This is the upper of two plates, 30 mm apart, that hold a spraying drone's four 30 mm square arms on the diagonals; each arm brings up to 120 N of lift at 650 mm from the centre. From that centre (x right, y forward), M5 bolts pass at radii 130 and 190 on each arm, at radius 218 and 20 mm to either side of it, and into 15 mm wide cross tubes at y 125 (x 0, ±82) and y -91 (x 0, ±52), while a 104 x 196 mm battery drops through at (0, 17) and 12 mm bush collars sit at (±118, ±74). M3 threads are needed for covers at (±121 ±45, ±56.5), boards at (135 ±33, ±33) and (-133 ±28.5, ±33) and a mast at (195, ±10.5), with grommet holes of 22 mm at (±82, 0) and 42 mm at (126, 0); a filler cap stands behind y -107, and 200 are needed a year.

The plate has to join four arms around a large opening, so I cut it from 2.5 mm 6061-T6 sheet by laser, which needs no tool. At the outer arm bolt the moment is 120 N x 460 mm = 55 N m. Shared with the lower plate, 32.5 mm away between mid-planes, it becomes 1.7 kN along the tongue. The tongue is 32 mm wide less a 5.5 mm hole, so plain stress there is 26 MPa. The strips fore and aft of the battery are narrower. At x 0 they share the moment of two arms, 2 x 120 N x 460 mm = 110 N m, which is up to 1.7 kN in each. Less the middle bolt's hole a strip is 10.5 mm wide, so it sees up to 65 MPa if its cross tube takes none, about a quarter of the sheet's yield strength. Local bending adds to that and needs a load test.

Round 15 mm ears carry the bolts beside each arm without widening the whole tongue. The battery opening is 110 x 200 mm with 6 mm corners. It leaves strips 16 mm wide fore and aft, just enough to cover the cross tubes. Two wings carry the boards and covers, and a tab on the right carries the mast. The sheet is too thin for good M3 threads, so its 4.2 mm holes take self-clinching nuts.

The part in build123d (millimetres):

```python
"""Top plate."""

import math
from build123d import *

ARM_ANGLES = (45, -45, 225, 135)       # rotors 1 to 4: front right, rear right, rear left, front left
CLEAR = {3: 3.4, 4: 4.5, 5: 5.5}       # clearance holes
CLINCH = {3: (4.2, 6.3, 1.5), 4: (5.4, 7.9, 2), 5: (6.4, 8.7, 2)}            # self-clinching nuts: hole, body, height
ROOT_BOLTS = (130, 190)                # from the centre
PILLAR_R = 218
PILLAR_SIDE = 20
PLATE_T = 2.5
LOBE_HALF, EAR_D, EAR_BLEND = 16, 15, 3                          # a tongue along each arm, with a round ear for each pillar
PLATE_ENDS, WING_X, WING_Y, WEB_R = (133, 99), 180, 63, 148      # fore and aft
PLATE_CORNER = 6
BATTERY_Y = 17
WELL = (110, 200)                      # opening for the battery
BEAM_Y = 108
BEAMS = {1: (190, (-82, 0, 82)), -1: (128, (-52, 0, 52))}        # fore and aft: length, bolts
HANGER, HANGER_HOLE = (118, 74), 12    # tank mounts
BAY_X = 121
BAY_SCREWS = (45, 56.5)
SIGNAL_HOLE_X, SIGNAL_HOLE = 82, 22
HARNESS_HOLE_X, HARNESS_HOLE = 126, 42
POWER_X = 135
POWER_HOLES = (33, 33)
FLIGHT_X = -133
FLIGHT_HOLES = (28.5, 33)
FOOT_D = 28
FOOT_SCREW = 10.5
MAST_TAB = 40
BEACON_X = 195


def corners(x, y):
    return [(x, y), (-x, y), (-x, -y), (x, -y)]


def polar(r, angle):
    return r * math.cos(math.radians(angle)), r * math.sin(math.radians(angle))


def on_arm(angle, along, side=0):
    """The place in plan of a point along an arm and to its left."""
    (x, y), (u, v) = polar(along, angle), polar(side, angle + 90)
    return x + u, y + v


PILLARS = [on_arm(a, PILLAR_R, side * PILLAR_SIDE) for a in ARM_ANGLES for side in (1, -1)]
FRAME_BOLTS = [on_arm(a, r) for a in ARM_ANGLES for r in ROOT_BOLTS] + [(x, BATTERY_Y + end * BEAM_Y) for end, (_, bolts) in BEAMS.items() for x in bolts]
FOOT_SCREWS = [(0, FOOT_SCREW), (0, -FOOT_SCREW)]
BEACON_SCREWS = [(BEACON_X + x, y) for x, y in FOOT_SCREWS]
COVER_SCREWS = [(side * BAY_X + x, y) for side in (1, -1) for x, y in corners(*BAY_SCREWS)]
POWER_POSTS = [(POWER_X + x, y) for x, y in corners(*POWER_HOLES)]
FLIGHT_POSTS = [(FLIGHT_X + x, y) for x, y in corners(*FLIGHT_HOLES)]


def plate_outline(mast_tab):
    """A tongue for each arm and a wing for each bay, with the holes that both plates share."""
    lobe = [(WING_X, WING_Y), (WEB_R * math.sqrt(2) - WING_Y, WING_Y), on_arm(45, WEB_R, -LOBE_HALF), on_arm(45, PILLAR_R, -LOBE_HALF), on_arm(45, PILLAR_R, LOBE_HALF)]
    fore, aft = ([*lobe, (end - LOBE_HALF * math.sqrt(2), end)] for end in PLATE_ENDS)
    fore, aft = (quarter + [(-x, y) for x, y in reversed(quarter)] for quarter in (fore, aft))
    reach = FOOT_D / 2 + 2
    tab = [(WING_X, -MAST_TAB), (BEACON_X + reach, -reach), (BEACON_X + reach, reach), (WING_X, MAST_TAB)] if mast_tab else []
    with BuildSketch() as outline:
        Polygon(*fore, *[(-x, -y) for x, y in aft], *tab, align=None)
        fillet(outline.vertices(), PLATE_CORNER)
        with PolarLocations(PILLAR_R, len(ARM_ANGLES), ARM_ANGLES[0]):
            SlotCenterToCenter(2 * PILLAR_SIDE, EAR_D, rotation=90)
        fillet([outline.vertices().sort_by_distance(on_arm(a, PILLAR_R - EAR_D / 2, side * LOBE_HALF))[0] for a in ARM_ANGLES for side in (1, -1)], EAR_BLEND)
        for d, places in ((CLEAR[5], PILLARS), (HANGER_HOLE, corners(*HANGER))):
            with Locations(*places):
                Circle(d / 2, mode=Mode.SUBTRACT)
    return outline.sketch


TOP_PLATE_NUTS = {CLINCH[3][0]: POWER_POSTS + FLIGHT_POSTS + BEACON_SCREWS + COVER_SCREWS}

with BuildPart() as plate:
    extrude(plate_outline(True), PLATE_T)
    with BuildSketch():
        with Locations((0, BATTERY_Y)):
            RectangleRounded(*WELL, PLATE_CORNER)
    extrude(amount=PLATE_T, mode=Mode.SUBTRACT)
    for d, places in ((SIGNAL_HOLE, [(SIGNAL_HOLE_X, 0), (-SIGNAL_HOLE_X, 0)]), (HARNESS_HOLE, [(HARNESS_HOLE_X, 0)]), (CLEAR[5], FRAME_BOLTS), *TOP_PLATE_NUTS.items()):
        with Locations(*places):
            Hole(d / 2)

result = plate.part
```
